- A rest for the shin below the kneecap, through which a powered knee moves the leg of a wearer who has no feeling there.
- Datum: the shin's axis, at the height of the fixing screws. The knee axis is 130 mm higher, and the kneecap needs the top 50 mm below it free.
- Leg: about 54 mm in radius, with a 6 mm pad between.
- Carrier: a metal strip 54 mm high, whose flat inner face is 73 mm in front of the axis. It bends round to one side at 48 mm inside radius, on the left or the right. Three M4 screws come through it in a level row, 10 mm apart.
- A 50 mm strap closes behind the calf. Each end is held by two 4 mm rivets, 58 degrees from the front and 13 mm above and below the datum. Rivet tails must not reach the pad.
- Load: 960 N for seconds.
- Sweat and daily wear; 200 a year.

This shape is a curved shell with a thick bar grown onto it. At 200 a year I print it in PA12 powder, which needs no mould and lets both be one piece.

The shell has a 60 mm inner radius, for leg and pad, and is 4 mm thick. It reaches from 28 mm below the screws to 75 above, 55 mm short of the knee axis. Seen from the front, the leg bears on about 103 × 106 mm, so 960 N gives 0.09 N/mm².

The bar is 30 mm high and 13 mm deep in front. That leaves 5 mm behind the 8 mm holes for threaded inserts, since screws cut straight into nylon would wear. These holes are 5.6 mm wide, to suit the usual M4 heat-set insert; 5 mm would be 0.6 mm too narrow for its leading end to enter. Its corners have a 47 mm radius, to nest in the carrier's bend on either side.

Counterbores inside sink the rivet tails and leave 2.5 mm for them to grip.

CAD program (CadQuery, mm):

```python
"""Knee support. A half shell under the kneecap with a bar across its front, which follows the bracket's bend; y is up, -z forward."""

import cadquery as cq
from math import cos, radians, sin

RIVET_HOLE = 4.3
RIVET_ROWS = (-13, 13)


def polar(r, angle):
    return r * cos(radians(angle)), r * sin(radians(angle))


BRACKET_R = 48
BRACKET_FRONT = 73
BRACKET_PITCH = (10, 15)
SUPPORT_R, SUPPORT_T, SUPPORT_UP, SUPPORT_DOWN, SUPPORT_BACK = 64, 4, 75, 28, -20
SUPPORT_BAR_H, SUPPORT_BAR_WRAP, SUPPORT_RIVET_ANGLE, SUPPORT_RIVET_SEAT = 30, 40, 58, 2.5


def around(angle, r):
    """A workplane on a cuff of radius r whose axis is y: x runs along the cuff's axis, z points at its middle."""
    x, z = polar(r, angle - 90)
    return cq.Workplane(cq.Plane(origin=(x, 0, z), xDir=(0, 1, 0), normal=(-x, 0, -z)))


def rivet_drill(r, angle, d, depth, rows=RIVET_ROWS):
    return around(angle, r).pushPoints([(y, 0) for y in rows]).circle(d / 2).extrude(depth)


SUPPORT_SCREWS = [(k * BRACKET_PITCH[0], 0) for k in (-1, 0, 1)]
SUPPORT_RIVETS = (-SUPPORT_RIVET_ANGLE, SUPPORT_RIVET_ANGLE)

middle = (SUPPORT_UP - SUPPORT_DOWN) / 2

outline = (
    cq.Workplane("XY", origin=(0, middle, SUPPORT_BACK - SUPPORT_R))
    .box(2 * (SUPPORT_R + 1), SUPPORT_UP + SUPPORT_DOWN, 2 * SUPPORT_R)
    .edges("|X")
    .fillet(14)
)
shell = (
    cq.Workplane("XZ", origin=(0, -SUPPORT_DOWN, 0))
    .circle(SUPPORT_R)
    .extrude(-(SUPPORT_UP + SUPPORT_DOWN))
    .intersect(outline)
)

wedge = (
    cq.Workplane("XZ")
    .polyline([(0, 0)] + [polar(2 * BRACKET_FRONT, k * SUPPORT_BAR_WRAP - 90) for k in (-1, 1)])
    .close()
    .extrude(SUPPORT_BAR_H, both=True)
)
bar = (
    cq.Workplane("XY")
    .box(2 * SUPPORT_R, SUPPORT_BAR_H, 2 * BRACKET_FRONT)
    .edges("|Y")
    .fillet(BRACKET_R - 1)
    .intersect(wedge)
)

bore = cq.Workplane("XZ").circle(SUPPORT_R - SUPPORT_T).extrude(2 * SUPPORT_UP, both=True)
inserts = (
    cq.Workplane("XY", origin=(0, 0, -BRACKET_FRONT))
    .pushPoints(SUPPORT_SCREWS)
    .circle(5.6 / 2)
    .extrude(8)
)  # M4 heat-set inserts

support = shell.union(bar).cut(bore).cut(inserts)
for angle in SUPPORT_RIVETS:
    support = support.cut(rivet_drill(SUPPORT_R + 1, angle, RIVET_HOLE, 10))
    support = support.cut(rivet_drill(SUPPORT_R - SUPPORT_RIVET_SEAT, angle, 8, SUPPORT_T))

result = support
```
